Four feet carry a benchtop laboratory cabinet, so 10,000 are needed a year. Each stands under a 1.5 mm steel floor whose underside must sit 21 mm above the bench, and fastens into an M6 nut fixed in that floor on the foot's axis; a folded sheet edge hangs 1 mm below the floor from 31 mm beside the axis. On an uneven bench two feet may share the whole loaded cabinet, which puts 720 N on one, and the foot must neither slip nor mark the bench, which is wiped with water and disinfectant.

The foot has to grip, spare the bench and bear 720 N, so it is EPDM rubber, compression moulded round an M6 × 16 hexagon bolt. The bolt's head is buried with 8 mm of rubber under it, so no metal reaches the bench. Its thread stands 7 mm out of the top, enough to pass the floor and fill the nut.

A diameter of 56 mm keeps 3 mm clear of the folded edge. The height is the full 21 mm. The top is cored out to 11 mm depth between a boss round the bolt and an outer ring, which avoids one thick lump that cures slowly. Boss and ring leave about 1,430 mm² at the top, so the rubber sees 720/1,430 = 0.5 MPa. The core's walls are tapered for release, and the lower edge is rounded by 4 mm.

The part in CadQuery (millimetres):

```python
"""Foot."""

import math

import cadquery as cq

DOOR_Z = 20
FOOT_D = 56
SHEET = 1
BASE_Z = DOOR_Z + SHEET

FOOT_BOLT_Z = 12


def turned(*profile):
    """A round piece from its (diameter, z) outline."""
    return (
        cq.Workplane("XZ")
        .polyline([(d / 2, z) for d, z in profile])
        .close()
        .revolve(360, (0, 0), (0, 1))
    )


def make_foot_bolt():
    return (
        cq.Workplane("XY", origin=(0, 0, FOOT_BOLT_Z))
        .polygon(6, 10 / math.cos(math.pi / 6))
        .extrude(-4)
        .faces(">Z")
        .workplane()
        .circle(6 / 2)
        .extrude(16)
    )


result = (
    cq.Workplane("XY")
    .circle(FOOT_D / 2)
    .extrude(BASE_Z)
    .faces("<Z")
    .edges()
    .fillet(4)
    .cut(turned((24, 10), (40, 10), (42, BASE_Z), (22, BASE_Z)))  # cored out round its bolt
    .cut(make_foot_bolt())
)
```
